Housing for a robot's wrist joint, 600 a year. The driven face is z = 0; the joint is 80 mm across.

- Seal: 75 mm seat to z = 7.
- Gear: 70 mm body to z = 20. Its fixed ring, 50 mm across, spans z = 21 to 27 and takes eight M3 screws from behind on a 44 mm circle, plus a 3 mm dowel.
- Eight M3 output screws on a 64 mm circle, heads at z = 20 to 23, must draw back 5 mm and be reachable by key from the cap.
- Motor cartridge: 36 mm nose, concentric with the gear; 54 mm body; 67.6 mm flange at z = 52 on three M2.5 screws, 62 mm circle.
- Cover: 69 mm bore, face at z = 97.5, four M2 on 73.5 mm.
- Side neck: axis at z = 56, face 46 mm out, with 54 mm pilot, eight M3 and a 3 mm dowel on 64 mm. A cable passes from it to the cap.

Peak torque is 28 N m.

At 600 a year a gravity die pays for itself, and a sand core forms what is awkward to cut: the hollow neck and the cable's way past the motor. The alloy is A356.

A 3.5 mm web at z = 27 to 30.5 divides gear from motor. The gear's ring is screwed to it, and 28 N m puts 28,000 / 22 / 8 = 159 N on each screw. The 50 mm gear pilot and the 36 mm nose bore lie side by side on this web and are cut in one chucking, so gear and motor share an axis.

A trough from z = 24 to 28.5 on the 64 mm circle lets the output screws draw back. Two 3.5 mm holes lead the key to it; the joint is turned to bring the screws past, pair by pair.

The wall is 2.5 mm round the seal and 5.5 mm at the cap, where the M2 threads need it. The neck blends into the barrel in a smooth curve. A drilled mark beside the seam shows this joint's zero; one on the neck shows the zero of a joint that drives the neck.

The part in CadQuery (millimetres):

```python
"""Small housing."""

import math
import cadquery as cq

d, front, length, neck = 80, 56, 101, 46  # barrel, height of the neck's axis, length over the cap, axis to neck face
cap_pcd, cap_m, cap_screw = 73.5, 2, 8
m, bolts, pcd, pilot, out_screw, dowel, dowel_in = 3, 8, 64, 54, 25, 3, 4  # output interface
seal_seat, skirt, nose, sleeve_d, room = 75, 73, 36, 54, 69  # bores round output seal, gear, the cartridge's nose and body, and electronics
key_hole, trough = 3.5, 6  # ways for the key to the output screws, width of the trough that their heads draw back into
web, way, way_at = 3.5, 22, 34  # the wall that the gear is screwed to; width and place of the cable way
brim, race, spline_d, spline_w, spline_pcd, spline_bolts = 3.5, 12, 50, 6, 44, 8  # size 14 gear
winding, floor, under_coil = 16, 1.5, 2.5
carrier, carrier_pcd, carrier_m = 6, 62, 2.5
SEAM = 0.5  # running gap between a housing and what it drives
PLATE_T = 4.5  # output plate's flange
PILOT_DEPTH = 4.5
SLEEVE_T = 4.5
CARRIER_SPIGOT = 1.5
CARRIER_SCREW = 16
SPLINE_DOWEL = 3
SPLINE_DOWEL_SEAT = SPLINE_DOWEL - 0.01
CAP_T = 3.5
CAST_R = 2.2  # inside corners of the castings
SEAL_TOP = 7
MARK_D, MARK_DEPTH, MARK_AT, MATE_AT = 2.5, 0.3, 9, 3  # the drilled zero marks on each side of a joint's seam: on its housing, and on what it drives
MARK_ANGLE = 180
CAP_ANGLES = (45, 135, 225, 315)
CARRIER_ANGLES = (75, 180, 285)
KEY_ANGLES = (90, 270)
DOWEL_ANGLE = 90
# heights along a joint, each part on the one before
z_heads = PLATE_T + brim + race
z_web = z_heads + 1 + spline_w
z_skirt = z_heads + m + 1
z_seat = z_web + web
z_retainer = z_seat + m + 0.5 + floor
z_leads = z_retainer + under_coil + winding
z_carrier = z_leads + 1 + CARRIER_SPIGOT
z_sleeve = z_carrier - SLEEVE_T
z_rim = length - CAP_T
screw_in, carrier_in = out_screw - z_heads, CARRIER_SCREW - carrier - SLEEVE_T
z_trough = z_heads + m + screw_in + 0.5
METRIC = {2: (0.4, 2.4), 2.5: (0.45, 2.9), 3: (0.5, 3.4)}  # pitch, clearance hole


def sin(a):
    return math.sin(math.radians(a))


def cos(a):
    return math.cos(math.radians(a))


def polar(r, angles):
    return [(r * cos(a), r * sin(a)) for a in angles]


def bolt_angles(n):
    return [(k + 0.5) * 360 / n for k in range(n)]


def copies(piece, places):
    return cq.Workplane("XY").newObject([piece.val().moved(a) for a in places])


def corners(profile):
    """A half section of (diameter, z) corners, with a chamfer worked in where a corner has a third number."""
    out = []
    for k, (d, z, *size) in enumerate(profile):
        if not size:
            out.append((d, z))
            continue
        for other in (profile[k - 1], profile[(k + 1) % len(profile)]):
            share = size[0] / math.hypot((other[0] - d) / 2, other[1] - z)
            out.append((d + (other[0] - d) * share, z + (other[1] - z) * share))
    return out


def turned(profile):
    points = [(d / 2, z) for d, z in corners(profile)]
    return cq.Workplane("XZ").polyline(points).close().revolve(360, (0, 0), (0, 1))


def tap_depths(m, screw_in):
    """Depth of full thread and of the tap drill, for a screw that goes in so far."""
    pitch = METRIC[m][0]
    return round(screw_in + 1.6 * pitch, 1), round(screw_in + 3.4 * pitch, 1)


def blind_hole(d, depth):
    """A drilled hole from z = 0 downward, with the drill's point."""
    return turned([(0, 0), (d, 0), (d, -depth), (0, -depth - 0.3 * d)])


def tapped_hole(m, screw_in):
    core, (thread, drilled) = m - METRIC[m][0], tap_depths(m, screw_in)
    return turned([(0, 0), (m, 0), (m, -thread), (core, -thread), (core, -drilled), (0, -drilled - 0.3 * core)])


def radial(angle, r, z):
    """A place on a cylinder about z, looking outward."""
    return cq.Plane((r * cos(angle), r * sin(angle), z), (0, 0, 1), (cos(angle), sin(angle), 0)).location


def hole_circle(pcd, angles, z=0):
    return [cq.Location(cq.Vector(x, y, z)) for x, y in polar(pcd / 2, angles)]


def neck_blend():
    """The neck, which flows from its round face into the barrel."""
    r, count, curves = d / 2, 32, []
    for k in range(count):
        a = 360 * k / count
        y, z = (r - 1) * cos(a), (r - 1) * sin(a)
        at = math.asin(y / r)
        space = (z_rim - front - 1.5 if z > 0 else front - 4) - r + 1
        spread = min(0.2 * r, space) * sin(a) ** 8 + r * (0.36 - 0.1 * cos(a) ** 2) * (1 - sin(a) ** 8) * (1 if z <= 0 else 1 - 0.5 * sin(a) ** 2)
        end, z_end = at + spread * cos(a) / r, z + spread * sin(a)
        face, crotch = cq.Vector(neck, r * cos(a), r * sin(a)), cq.Vector(r * math.cos(at), y, z)
        root = cq.Vector((r - 0.4) * math.cos(end), (r - 0.4) * math.sin(end), z_end)
        curve = [face * (1 - t) ** 2 + crotch * (2 * t * (1 - t)) + root * (t * t) for t in (0, 0.17, 0.33, 0.5, 0.67, 0.83, 1)]
        curves.append(curve + [cq.Vector(-0.5 * r, 0.4 * r * cos(a), 0.4 * r * sin(a))])
    wires = []
    for i in range(8):
        points = [c[i] + cq.Vector(0, 0, front) for c in curves]
        wires.append(cq.Wire.assembleEdges([cq.Edge.makeSpline(points, periodic=True, parameters=list(range(count + 1)))]))
    lofts = [cq.Solid.makeLoft(wires[:7]), cq.Solid.makeLoft(wires[6:], True)]
    sides = [f for loft in lofts for f in loft.Faces() if f.geomType() != "PLANE"]
    ends = [cq.Face.makeFromWires(wires[0]), cq.Face.makeFromWires(wires[7])]
    return cq.Solid.makeSolid(cq.Shell.makeShell(sides + ends))


def cable_way(x0, x1, width, z0, z1):
    return (
        cq.Workplane("XY", origin=(x0, 0, (z0 + z1) / 2))
        .box(x1 - x0, width, z1 - z0, centered=(False, True, True))
        .edges("|X").fillet(6)
        .faces("<X").edges().fillet(CAST_R)
    )


def barrel(z0, z1):
    """A cylinder of the housing's diameter, with its seam away from the neck."""
    return cq.Workplane("XY", origin=(0, 0, z0)).circle(d / 2).extrude(z1 - z0).rotate((0, 0, 0), (0, 0, 1), 180)


# The face of the housing's neck: z points out of it, x toward the housing's cap.
neck_face = cq.Plane((neck, 0, front), (0, 0, 1), (1, 0, 0))


def neck_room():
    """Cored: the hollow of the neck, and the way by which the cable passes the motor."""
    top = front + pilot / 2 - 4
    return (
        cq.Workplane(neck_face).circle(pilot / 2 - 2).extrude(-neck)
        .cut(barrel(0, length))
        .edges("%BSPLINE").fillet(CAST_R)
        .union(cable_way(way_at, neck, way, front - way / 2, top))
        .union(cable_way(way_at - 12, way_at + CAST_R + 1, way - 1, z_sleeve - 1, top - 0.5))
    )


# The circular spline's pilot and the bore for the cartridge's nose lie side by side, and are cut together.
housing_bore = turned([
    (0, -1), (seal_seat + 0.6, -1), (seal_seat + 0.6, SEAM), (seal_seat, SEAM + 0.3), (seal_seat, SEAL_TOP), (skirt, SEAL_TOP), (skirt, z_skirt),
    (spline_d, z_skirt, 0.4), (spline_d, z_web), (nose, z_web), (nose, z_seat, 0.5), (sleeve_d, z_seat),
    (sleeve_d, z_sleeve, 0.5), (room, z_sleeve), (room, z_rim - 0.4), (room + 0.8, z_rim), (room + 0.8, length), (0, length),
])

part = barrel(SEAM, z_rim).union(neck_blend()).cut(housing_bore).cut(neck_room())

# What is cut into the neck's face, that a link is screwed to: pilot bore, threads and dowel hole.
at_neck = neck_face.location
pilot_bore = turned([(0, 0), (pilot + 1, 0), (pilot, -0.5), (pilot, -PILOT_DEPTH), (0, -PILOT_DEPTH)])
part = (
    part.cut(copies(pilot_bore, [at_neck]))
    .cut(copies(tapped_hole(m, screw_in), [at_neck * a for a in hole_circle(pcd, bolt_angles(bolts))]))
    .cut(copies(blind_hole(dowel, dowel_in + 1.5), [at_neck * a for a in hole_circle(pcd, [DOWEL_ANGLE])]))
)

spline_holes = cq.Workplane("XY", origin=(0, 0, z_web)).pushPoints(polar(spline_pcd / 2, bolt_angles(spline_bolts))).circle(METRIC[m][1] / 2).extrude(web)
spline_dowel_hole = cq.Workplane("XY", origin=(spline_pcd / 2, 0, z_web)).circle(SPLINE_DOWEL_SEAT / 2).extrude(web)
head_trough = cq.Workplane("XY", origin=(0, 0, z_skirt)).circle((pcd + trough) / 2).circle((pcd - trough) / 2).extrude(z_trough - z_skirt)
key_holes = cq.Workplane("XY", origin=(0, 0, z_trough)).pushPoints(polar(pcd / 2, KEY_ANGLES)).circle(key_hole / 2).extrude(z_sleeve - z_trough)
part = part.cut(spline_holes).cut(spline_dowel_hole).cut(head_trough).cut(key_holes)

zero_mark = turned([(0, 1), (MARK_D, 1), (MARK_D, -MARK_DEPTH), (0, -MARK_DEPTH - 0.3 * MARK_D)])
zero_marks = [radial(MARK_ANGLE, d / 2, MARK_AT), at_neck * radial(MARK_ANGLE, d / 2, -MATE_AT)]
part = (
    part.cut(copies(zero_mark, zero_marks))
    .cut(copies(tapped_hole(carrier_m, carrier_in), hole_circle(carrier_pcd, CARRIER_ANGLES, z_sleeve)))
    .cut(copies(tapped_hole(cap_m, cap_screw - CAP_T), hole_circle(cap_pcd, CAP_ANGLES, z_rim)))
)

result = part
```
